This is the long middle piece of the lower of two parallel arms that carry a 300 kg roll manipulator's head. The arm's pivots are 1,350 mm apart; short end pieces of the same section, coped to the pivot bosses, meet it 62 mm from each pivot axis. A cross sleeve 35.8 mm in diameter and 126 mm long passes level through it, 388 mm from the first pivot, and links run past it there, 64 mm to each side of its middle. The arm above is 100 mm deep, and its centreline comes within 154 mm at the top of the lift. Worst loads are about 45 kN of push along the arm and 3 kN m of twist. Sixty are made a year, by a shop whose mill can't take this length.

Twist decides the section. A closed tube carries it as shear round its walls, which an open channel can't do, so the arm is 100 × 100 × 6 cold-formed box in S355. Shear is 3 kN m / (2 × 94² × 6) = 28 MPa, and the push adds 45 kN / 1,731 mm² = 26 MPa across the sleeve's hole.

At 100 mm wide it passes between the links with 14 mm on each side. At the top of the lift 54 mm remains to the arm above.

The piece is sawn square at both ends to 1,350 − 2 × 62 = 1,226 mm, for butt welds to the end pieces. That keeps all shaped cuts off a tube too long for the mill.

The one other operation is a 36 mm hole drilled through both side walls, 326 mm from the end. It leaves 0.2 mm on the sleeve's diameter, to slide it in before welding.

The part in build123d (millimetres):

```python
"""Lower arm."""

from build123d import *

ARM = 1350
ARM_BOX = 100
ARM_WALL = 6
ARM_SEAM = 62  # the tubes are too long for the mill: their coped ends are butt-welded on and ground flush
LINK_X = 388
SLEEVE_HOLE = 36
CLIP_ASIDE = 22
DOWN = (Align.CENTER, Align.CENTER, Align.MAX)


def holes(d, places):
    with Locations(*places):
        Hole(d / 2)


def bore(d, depth):
    Cylinder(d / 2, depth, align=DOWN, mode=Mode.SUBTRACT)


def box_section(w, h, wall):
    """Cold-formed hollow section across X."""
    with BuildSketch(Plane.YZ) as sketch:
        RectangleRounded(w, h, 2 * wall)
        RectangleRounded(w - 2 * wall, h - 2 * wall, wall, mode=Mode.SUBTRACT)
    return sketch.sketch


clips = ()

with BuildPart() as part:
    extrude(Pos(ARM_SEAM, 0, 0) * box_section(ARM_BOX, ARM_BOX, ARM_WALL), ARM - 2 * ARM_SEAM)
    with Locations(Plane.XZ):
        holes(SLEEVE_HOLE, [(LINK_X, 0)])
    for x in clips:
        with Locations((x, -CLIP_ASIDE, ARM_BOX / 2)):
            bore(5, 2 * ARM_WALL)

result = part.part
```
